- Shoulder and upper arm of a small desk robot, left side. A hobby servo swings it from 30° behind hanging to 90° forward.
- Datum: shoulder axis, x outward from the plane x = 0, with the arm swung 20° forward of hanging. The torso's shoulder ring ends at x = −0.6; its bore is 27.6 mm and must not rub.
- Servo horn: a cross 19.4 mm long with arms 3.9 wide and 1.3 thick on a 6.9 mm hub, outer face at x = −7. An M2 × 8 screw holds it to the shaft from outside; its head may sit 2 mm beyond the horn.
- Elbow: joins on a flat face centred 17.5 out, 0.6 forward and 14 below the axis, which looks down, 14° outward and 15° forward. It brings a 22 mm spigot, 5 long, with a 1.5 mm flat toward the body.
- Loads: whole arm 47 g; servo stall 0.117 N m.
- Indoors, 100 a year.

The servo shaft carries this arm, so the inner end must pass through the ring without touching. A 26 mm journal leaves 0.8 mm a side in the 27.6 mm bore, and the ring only catches knocks.

The horn drops into a cross-shaped pocket in the journal's end, 0.2 mm larger all round. At stall its four arms share the torque: 0.117 N m / (4 × 8 mm) is about 4 N each, which PLA carries easily.

Behind the pocket, 2 mm of floor takes the screw's head. A 4.8 mm bore leads from there to the outside, so a screwdriver frees the arm without opening anything.

The rest is a rounded hollow shell with a 1.6 mm skin, which keeps the weight on the servo low. At the elbow it is cut flat, with a keyed hole through a 4 mm end wall; the spigot is glued in there and reaches 1 mm into the hollow. It prints standing on the journal, which keeps that round. The arm's flat face then hangs 8.5 mm above the bed and stands out about 6 mm round the journal, so it needs support.

CAD program (CadQuery, mm):

```python
"""Upper arm left."""

import math
import cadquery as cq

SKIN = 1.6  # shells: three beads
FIT = 0.2  # a side, where pieces are pushed or glued together
LEAD_IN = 0.5
GROOVE = (1.4, 0.7)
LINE_R = 2.5
FAR = 100  # reaches out of any shell
SHOULDER_X = 55
UPPER_ARM_ROWS = [(0, -18.6, 18.6, -19, 19), (5, -18.8, 19.5, -23, 20.6), (13, -18, 18.5, -27, 18), (21, -15.8, 16, -28, 11.8), (27, -12.3, 12.3, -26, 4), (31, -7.3, 7, -21, -4), (32.3, -2.8, 2.5, -15.5, -9.5)]
ELBOW = cq.Location((17.5, -0.6, -14)) * cq.Location((0, 0, 0), (1, 0, 0), 165) * cq.Location((0, 0, 0), (0, 1, 0), 14)  # the upper arm's end, z toward the hand
SHOULDER_CREASE = [(4, 7), (6.5, 16.5), (19, 8), (22.5, -1)]  # x, z
SPLINE_SCREW_D = 2
SERVO_UP = 7
SERVO_BOSS_H = 4
SPLINE_H = 3
SPLINE_TOP = SERVO_UP + SERVO_BOSS_H + SPLINE_H
HORN_HUB_D, HORN_SOCKET, HORN_T = 6.9, 2.5, 1.3
HORN_Z = SPLINE_TOP - HORN_SOCKET
CROSS_HORN_L = 19.4
CROSS_HORN_W = 3.9
CROSS_HORN_H = 4.3
SHOULDER_SERVO_X = 32.2
JOURNAL_D, JOURNAL_FLOOR, ACCESS_D = 26, 2, 4.8
SHOULDER_HORN_TOP = SHOULDER_SERVO_X + HORN_Z + CROSS_HORN_H - SHOULDER_X  # from the arm's face
ARM_FACE_WALL = 2.5
ELBOW_SPIGOT_D = 22
ELBOW_SPIGOT_L = 5
KEY_FLAT = 1.5
DOWN = cq.Location((0, 0, 0), (1, 0, 0), 180)


def oval(x0, x1, y0, y1):
    """A closed curve in that box."""
    points = []
    for k in range(24):
        s, c = math.sin(k * math.pi / 12), math.cos(k * math.pi / 12)
        points.append(cq.Vector((x0 + x1) / 2 - (x1 - x0) / 2 * s, (y0 + y1) / 2 + (y1 - y0) / 2 * c, 0))
    start = cq.Vector(points[1].x - points[0].x, 0, 0)
    edge = cq.Edge.makeSpline([*points, points[0]], tangents=[start, start], parameters=list(range(25)), scale=False)
    return cq.Wire.assembleEdges([edge])


def running_total(steps):
    """The distance from the start to each end of the steps."""
    run = [0]
    for step in steps:
        run.append(run[-1] + step)
    return run


def flowing(rows, count=300):
    """Close rows on curves that pass through the given ones and never overshoot them."""
    steps = [math.hypot(b[0] - a[0], max(abs(v - u) for u, v in zip(a[1:5], b[1:5]))) for a, b in zip(rows, rows[1:])]
    rates = [[(v - u) / h for u, v in zip(a, b)] for a, b, h in zip(rows, rows[1:], steps)]
    slopes = [rates[0], *([2 * p * q / (p + q) if p * q > 0 else 0 for p, q in zip(a, b)] for a, b in zip(rates, rates[1:])), rates[-1]]
    run, out = running_total(steps), []
    for i in range(count + 1):
        along = i * run[-1] / count
        k = min(sum(r <= along for r in run), len(steps)) - 1
        t, h = (along - run[k]) / steps[k], steps[k]
        out.append([(1 + 2 * t) * (1 - t) ** 2 * a + t * (1 - t) ** 2 * h * p + t * t * (3 - 2 * t) * b + t * t * (t - 1) * h * q for a, b, p, q in zip(rows[k], rows[k + 1], slopes[k], slopes[k + 1])])
    return out


def body(rows, wall=0.0, span=(-math.inf, math.inf), sections=16):
    """A smooth solid along x through rows (x, y0, y1, z0, z1); with wall, the room inside it between the ends of span."""
    fine, kept = flowing(rows), []
    for k, row in enumerate(fine):
        a, b = fine[max(k - 8, 0)], fine[min(k + 8, len(fine) - 1)]
        row = [row[0], *(row[i] + (wall if i % 2 else -wall) * math.hypot(1, (b[i] - a[i]) / (b[0] - a[0])) for i in range(1, 5))]
        if span[0] <= row[0] <= span[1] and min(row[2] - row[1], row[4] - row[3]) > 4:
            kept.append(row)
    picked = [kept[round(i * (len(kept) - 1) / (sections - 1))] for i in range(sections)]
    return cq.Solid.makeLoft([oval(*row[1:]).moved(cq.Location(cq.Plane.named("YZ", (row[0], 0, 0)))) for row in picked])


def groove(skin, toward, line, size=GROOVE):
    """What a panel line takes away: a blunt V, square to the skin where the line falls on it in the given direction."""
    side = cq.Workplane(obj=skin).faces("%BSPLINE").val()
    count = max(8, round(line.Length() / 1.5))
    hits = []
    for k in range(count + 1):
        start = line.positionAt(k / count)
        inside = cq.Edge.makeLine(start, start + toward * FAR).intersect(skin)
        at = max((v.Center() for v in inside.Vertices()), key=lambda p: p.dot(toward))
        hits.append((at, side.normalAt(at)))
    sections = []
    for k, (at, out) in enumerate(hits):
        across = out.cross(hits[min(k + 1, len(hits) - 1)][0] - hits[max(k - 1, 0)][0]).normalized()
        sections.append([at + across * (u * size[0] / 2) + out * (v * size[1]) for u, v in ((-0.5, -1), (0.5, -1), (1.25, 0.5), (-1.25, 0.5))])
    run = running_total((b[0] - a[0]).Length for a, b in zip(hits, hits[1:]))
    rails = [cq.Edge.makeSpline(list(points), parameters=run) for points in zip(*sections)]
    walls = [cq.Face.makeRuledSurface(a, b) for a, b in zip(rails, rails[1:] + rails[:1])]
    ends = [cq.Face.makeFromWires(cq.Wire.makePolygon(end, close=True)) for end in (sections[0], sections[-1])]
    return cq.Solid.makeSolid(cq.Shell.makeShell([*walls, *ends]))


def upper_arm_body(wall=0.0):
    return body(UPPER_ARM_ROWS, wall, (ARM_FACE_WALL if wall else 0, UPPER_ARM_ROWS[-1][0] - wall), 14)


def beyond_elbow(offset=0.0):
    """All that lies past the elbow's plane, toward the hand."""
    return cq.Workplane(cq.Plane(ELBOW)).workplane(offset=offset).box(2 * FAR, 2 * FAR, FAR, centered=(True, True, False))


def keyed_socket(d, length, grow):
    """The socket up from z = 0 for a peg with a flat toward -x."""
    r = d / 2 + grow
    return (
        cq.Workplane("XZ")
        .polyline([(0, 0), (r + LEAD_IN, 0), (r, LEAD_IN), (r, length), (0, length)])
        .close()
        .revolve(360, (0, 0, 0), (0, 1, 0))
        .intersect(cq.Workplane("XY", origin=(KEY_FLAT - r, 0, 0)).box(FAR, FAR, FAR, centered=(False, True, True)))
    )


def horn_cross(grow=0.0):
    length, width = CROSS_HORN_L + 2 * grow, CROSS_HORN_W + 2 * grow
    return (
        cq.Sketch()
        .slot(length - width, width)
        .slot(length - width, width, angle=90)
        .circle(HORN_HUB_D / 2 + grow)
        .clean()
    )


def make_upper_arm_left():
    face = SHOULDER_HORN_TOP - HORN_T - FIT
    skin = upper_arm_body()
    line = cq.Wire.makePolygon([cq.Vector(x, 0, z) for x, z in SHOULDER_CREASE]).fillet(LINE_R)

    # tube that leads screw and driver to the horn
    tube = cq.Workplane("YZ").circle(ACCESS_D / 2 + 1.2).extrude(FAR / 2, both=True)
    room = cq.Workplane(obj=upper_arm_body(SKIN)).cut(beyond_elbow(-ELBOW_SPIGOT_L + 1)).cut(tube)

    # journal, which turns free in the shoulder ring
    journal = (
        cq.Workplane("XY")
        .polyline([(face, 0), (face, JOURNAL_D / 2 - LEAD_IN), (face + LEAD_IN, JOURNAL_D / 2), (0, JOURNAL_D / 2), (0, 0)])
        .close()
        .revolve(360, (0, 0, 0), (1, 0, 0))
    )

    horn = cq.Workplane("YZ", origin=(face, 0, 0)).placeSketch(horn_cross(FIT)).extrude(HORN_T + FIT)
    floor = cq.Workplane("YZ", origin=(SHOULDER_HORN_TOP + JOURNAL_FLOOR, 0, 0))
    access = floor.circle(ACCESS_D / 2).extrude(FAR)
    screw = floor.circle(SPLINE_SCREW_D / 2 + FIT).extrude(-JOURNAL_FLOOR)
    socket = keyed_socket(ELBOW_SPIGOT_D, ELBOW_SPIGOT_L + LEAD_IN, FIT).val().moved(ELBOW * DOWN)

    arm = cq.Workplane(obj=skin)
    for toward in (cq.Vector(0, -1, 0), cq.Vector(0, 1, 0)):
        arm = arm.cut(cq.Workplane(obj=groove(skin, toward, line)))
    return (
        arm.cut(beyond_elbow())
        .cut(room)
        .union(journal)
        .cut(horn)
        .cut(access)
        .cut(screw)
        .cut(cq.Workplane(obj=socket))
    )


result = make_upper_arm_left()
```
